A table-clamped hand mill stands on an iron foot, and we need something between that foot and the customer's table top that neither marks it nor slips.

The foot is 38 mm wide and 96 mm long, narrowing slightly toward both ends. It is 4 mm thick at the ends and 9 mm in the middle; its sole rises 1 mm from the middle to each end. A leg stands on its middle. From one long side, starting 2 mm above the sole, an iron frame 36 mm wide grows out of the foot and runs down past the table's edge, 3 mm out from the foot. The foot's sole is to stand 3 mm above the table.

The clamp presses with 3,000 N. Expect kitchen oil, water and washing. It goes on by hand from below, without glue, and must stay on when the mill is lifted. 50,000 a year.

A rubber tray does this without any fastener. NBR stands up to kitchen oil, and a two-part mould gives the whole shape in one shot.

The floor is 3 mm thick at the middle and follows the sole, so the rubber fills the 1 mm rise toward the ends and its underside stays flat. 3,000 N over roughly 3,500 mm² is about 0.9 MPa, gentle on a table top.

The walls are 3 to 4 mm thick, and the tray is 10.5 mm high. On the frame's side the wall is left out for 84 mm, which clears the 36 mm frame and leaves the two corners to grip the foot.

Two lips at each end, 6 mm wide, reach 4.5 mm over the foot and keep the boot on when the mill is lifted. They are that small so that they bend, both when the boot strips off the mould's core and when it is stretched over the foot.

The part in CadQuery (millimetres):

```python
"""Boot. A rubber tray round the foot, open toward the clamp frame; two lips at each end hook over it."""

import math

import cadquery as cq

DRAFT = 2
TABLE = -118
FOOT_X, FOOT_W, FOOT_L, FOOT_T, FOOT_RISE = 2, 38, 96, 4, 9
BOOT_WALL, BOOT_H, BOOT_LIP, LIP_W, LIP_PITCH, BOOT_OPEN = 3, 10.5, 4.5, 6, 16, 84
SOLE = TABLE + BOOT_WALL


def foot_plan(grow=0):
    """The foot seen from above, with draft toward both ends."""
    length = FOOT_L / 2 + grow
    middle = FOOT_W / 2 + grow
    end = middle - length / math.tan(math.radians(88.5))
    points = [
        (middle, 0),
        (end, length),
        (-end, length),
        (-middle, 0),
        (-end, -length),
        (end, -length),
        (middle, 0),
    ]
    return cq.Sketch().polygon(points).vertices(">Y or <Y").fillet(2 + grow).reset()


def foot():
    """The plate that stands on the table; it thins toward both ends."""
    end = FOOT_L / 2 + 1
    side = (
        cq.Workplane("YZ", origin=(0, 0, SOLE))
        .moveTo(-end, FOOT_T + 1)
        .lineTo(-end, 1)
        .lineTo(0, 0)
        .lineTo(end, 1)
        .lineTo(end, FOOT_T + 1)
        .threePointArc((0, FOOT_RISE), (-end, FOOT_T + 1))
        .close()
        .extrude(FOOT_W, both=True)
    )
    return (
        cq.Workplane("XY", origin=(FOOT_X, 0, SOLE))
        .placeSketch(foot_plan())
        .extrude(2 * FOOT_RISE)
        .intersect(side)
    )


def boot_outside():
    return (
        cq.Workplane("XY")
        .placeSketch(foot_plan(BOOT_WALL))
        .extrude(BOOT_H, taper=-2 * DRAFT)
        .faces(">Z")
        .edges()
        .fillet(0.8)
    )


lips = (
    cq.Workplane("XY", origin=(0, 0, BOOT_WALL + 1))
    .rarray(LIP_PITCH, FOOT_L, 2, 2, center=(False, True))
    .rect(LIP_W, 2 * BOOT_LIP)
    .extrude(BOOT_H)
    .edges("|Z")
    .fillet(1)
)
mouth = (
    cq.Workplane("XY", origin=(0, 0, BOOT_WALL + 1))
    .placeSketch(foot_plan())
    .extrude(BOOT_H)
    .cut(lips)
)
opening = cq.Workplane("XY", origin=(FOOT_W / 2 + BOOT_WALL / 2, 0, 0)).box(
    2 * BOOT_WALL, BOOT_OPEN, BOOT_H, centered=(True, True, False)
)

result = (
    boot_outside()
    .cut(foot().translate((-FOOT_X, 0, -TABLE)))
    .cut(mouth)
    .cut(opening)
)
```
